Spray tank for a drone, 300 a year. Origin: its middle in plan, at arm height; y to the tail, z up, mm.

- Holds 30 litres of pesticide mix, with air above, at up to 2.1 g.
- Drops from above through a 248 × 236 (x × y) opening in the frame, z = -27 to 27, with everything below already fitted. Rubber pads in the middle of its four sides, z = -15 to 15, narrow it to 242 × 234.
- Stands on spacers ending at z = 35 and on rubber pads round them, 44 across and ending at z = 39, with M6 screws from below at (±172, -80) and (±172, 85).
- Two pumps under it: M6 at (±84, ±45).
- Rear face: M6 for a hose tee at x = 0, z = -194, and a level switch at x = 38, z = -232. Both stand out up to 20.
- Filler ring with an 84 spigot, reached from the left as seen from in front (-x). Outlet with a 25 spigot, in the middle, draining fully.
- Above the frame, stay within y = -117 to 143 and below z = 330. Nothing below z = -300.
- Carried empty by one hand.

A closed 30 litre vessel at 300 a year suits rotational moulding: the tool is cheap and the part comes out hollow in one piece. HDPE stands up to the chemicals and can be welded to filler ring and outlet.

The lower body is 240 × 228 mm and narrows by 4 mm toward the floor, so it finds the opening. Between the frame's pads it has about 1 mm a side in x and 3 mm in y. Above the frame it widens to 414 mm, and the shoulders carry the load. The lowest part of the rear wall is set back 24 mm, so tee and switch pass the opening too.

Walls are 4 mm and the body's edges rounded to 14 mm, so the powder builds up evenly. From the pumps' inserts the floor drops 9 mm to a sump at the outlet. If the parts beside it, the sump's own floor and the shoulders were level, they would drain fully only when tilted. So all of these fall 2° toward the outlet: 2.4 mm over the 68 mm on each side of the sump, 3.3 mm from the sump's front end and 2.4 mm from its rear end to the outlet's seat, and 3 mm across each shoulder. The heights at the inserts are those that spacers and pumps need; the rubber pads take up the shoulders' slope, which presses them 0.8 mm at the inner edge and clears them by as much at the outer. The seat itself, 42 long, stays level, so that the outlet's flange, 40 across, can be welded on tight; only a film is left there. The edges round the sump's sloping floor stay unrounded, but at over 140° they are blunt enough for the powder. The neck leans 36° to the left for filling, and a hollow handle is moulded on top.

Ten blind pockets take knurled brass M6 inserts, pressed in while the moulding is hot. The wall stays unbroken, so no screw can leak.

The part in CadQuery (millimetres):

```python
"""Tank."""

import cadquery as cq

TANK_LENGTH = 228  # for 30 litres and the air above them
TANK_WALL = 4
TANK_EDGE = 14
TANK_UPPER = 207
TANK_LOWER = 120
SHOULDER_Z = 39
TANK_TOP = 229
TANK_FLOOR = -276
SUMP_Z = -285
FALL = 0.035  # 2 degrees toward the outlet, so that no floor stays wet
FLOOR_IN, FLOOR_OUT = (TANK_FLOOR + x * FALL for x in (-34, 34))  # x from the pumps' inserts, whose height is kept
SHOULDER_IN, SHOULDER_OUT = (SHOULDER_Z + x * FALL for x in (-52, 35))  # x from the mounts' inserts
TANK_OUTLINE = [(28, SUMP_Z), (50, FLOOR_IN), (TANK_LOWER - 2, FLOOR_OUT), (TANK_LOWER, SHOULDER_IN), (TANK_UPPER, SHOULDER_OUT), (TANK_UPPER, 195), (150, TANK_TOP), (-150, TANK_TOP), (-TANK_UPPER, 195),
                (-TANK_UPPER, SHOULDER_OUT), (-TANK_LOWER, SHOULDER_IN), (2 - TANK_LOWER, FLOOR_OUT), (-50, FLOOR_IN), (-28, SUMP_Z)]
RECESS_Y = 90  # the rear wall is set back for tee and level switch, which so pass the frame's opening
RECESS_Z = (-176, -152)  # its slope
HANDLE_OUTLINE = [(-165, 180), (-68, 291), (124, 291), (204, 187), (196, 180)]
HANDLE_EYE = [(-101, 226), (-61, 272), (108, 272), (145, 226)]
HANDLE_WIDTH = 34
HANDLE_EDGE = 6
NECK_AT = (-181, 0, 239)
NECK_LEAN = 36
NECK_D = 104
NECK_LENGTH = 70
NECK_EDGE = 6
NECK_HOLE = 84
INSERT_D = 12  # blind M6 insert in a blind moulded pocket, so that the wall stays unbroken
INSERT_POCKET = INSERT_D - 0.1  # not moulded in but pressed into the hot moulding, which shrinks on to its knurls
INSERT_PROUD = 4
INSERT_SUNK = 12
INSERT_END = 3  # radius
BOSS_BLEND = 0.8
TANK_MOUNTS = [(x, y) for x in (-172, 172) for y in (-80, 85)]
PUMP_X = 84
PUMP_MOUNT_Y = 45
LEVEL_X = 38
LEVEL_Z = -232
TEE_Z = -212
TEE_EAR = 18
OUTLET_HOLE = 25
OUTLET_SEAT = 42  # level, for the outlet's flange


def plate(points, plane, width):
    """An outline extruded to width, half to each side of the plane."""
    return cq.Workplane(plane).workplane(offset=-width / 2).polyline(points).close().extrude(width)


def rod(d, start, end):
    return cq.Workplane("XY", origin=(0, 0, start)).circle(d / 2).extrude(end - start)


NECK = cq.Location(NECK_AT, (0, 1, 0), -NECK_LEAN)
BOSSES = ([cq.Location((x, y, SHOULDER_Z), (1, 0, 0), 180) for x, y in TANK_MOUNTS]
          + [cq.Location((x, y, TANK_FLOOR), (1, 0, 0), 180) for x in (-PUMP_X, PUMP_X) for y in (-PUMP_MOUNT_Y, PUMP_MOUNT_Y)]
          + [cq.Location((x, RECESS_Y, z), (1, 0, 0), -90) for x, z in ((0, TEE_Z + TEE_EAR), (LEVEL_X, LEVEL_Z))])


def tank_body():
    """The outside of the tank."""
    recess = [(RECESS_Y, SUMP_Z), (TANK_LENGTH / 2, SUMP_Z), (TANK_LENGTH / 2, RECESS_Z[1]), (RECESS_Y, RECESS_Z[0])]
    belly = (
        plate(TANK_OUTLINE, "XZ", TANK_LENGTH)
        .cut(plate(recess, "YZ", 2 * TANK_UPPER))
        .edges().fillet(TANK_EDGE)
    )
    eye = plate(HANDLE_EYE, "XZ", HANDLE_WIDTH).edges("|Y").fillet(HANDLE_EDGE + 1)
    handle = (
        plate(HANDLE_OUTLINE, "XZ", HANDLE_WIDTH)
        .edges("|Y").fillet(HANDLE_EDGE + 1)
        .cut(eye)
        .faces("|Y").edges().fillet(HANDLE_EDGE)
    )
    neck = rod(NECK_D, -NECK_LENGTH, 0).faces(">Z").edges().fillet(NECK_EDGE)
    return cq.Workplane(obj=neck.val().moved(NECK)).add(belly).add(handle).combine()


def tank_room(body):
    """The room inside the tank."""
    hollow = body.solids().val().shell([], -TANK_WALL)
    inner = min(hollow.Shells(), key=lambda shell: shell.Area())
    return cq.Workplane(obj=cq.Solid.makeSolid(inner))


def drained(body, wall=0):
    """The same with the sump's floor falling from both ends to the outlet's seat; cut after the offset, which fails on such flat edges."""
    low = SUMP_Z + wall - OUTLET_SEAT / 2 * FALL
    for end in (-TANK_LENGTH / 2, TANK_LENGTH / 2):
        body = body.cut(plate([(0, low), (end, low), (end, low + TANK_LENGTH / 2 * FALL)], "YZ", 2 * TANK_UPPER))
    return body


def insert_blank(diameter):
    return rod(diameter, -INSERT_SUNK, INSERT_PROUD).faces("<Z").edges().fillet(INSERT_END)


def insert_boss():
    """The wall as it builds up round the core pin of an insert's pocket."""
    r, foot = INSERT_D / 2 + TANK_WALL, -TANK_WALL - BOSS_BLEND
    end, top = -INSERT_SUNK - TANK_WALL, foot + 2 * BOSS_BLEND
    return (
        cq.Workplane("XZ")
        .polyline([(r, end), (r, foot), (r + 2 * BOSS_BLEND, top), (0, top), (0, end)])
        .close()
        .revolve(360, (0, 0), (0, 1))
        .faces("<Z").edges().fillet(INSERT_END + TANK_WALL)
    )


def at_bosses(part):
    return cq.Workplane().newObject([part.val().moved(place) for place in BOSSES])


def tank_moulding():
    body = tank_body()
    return (
        drained(body)
        .cut(drained(tank_room(body), TANK_WALL))
        .union(at_bosses(insert_boss()))
        .cut(at_bosses(insert_blank(INSERT_POCKET)))
    )


result = (
    tank_moulding()
    .cut(cq.Workplane(obj=rod(NECK_HOLE, -TANK_WALL - 1, 1).val().moved(NECK)))
    .cut(rod(OUTLET_HOLE, SUMP_Z - 1, SUMP_Z + TANK_WALL + 1))
)
```
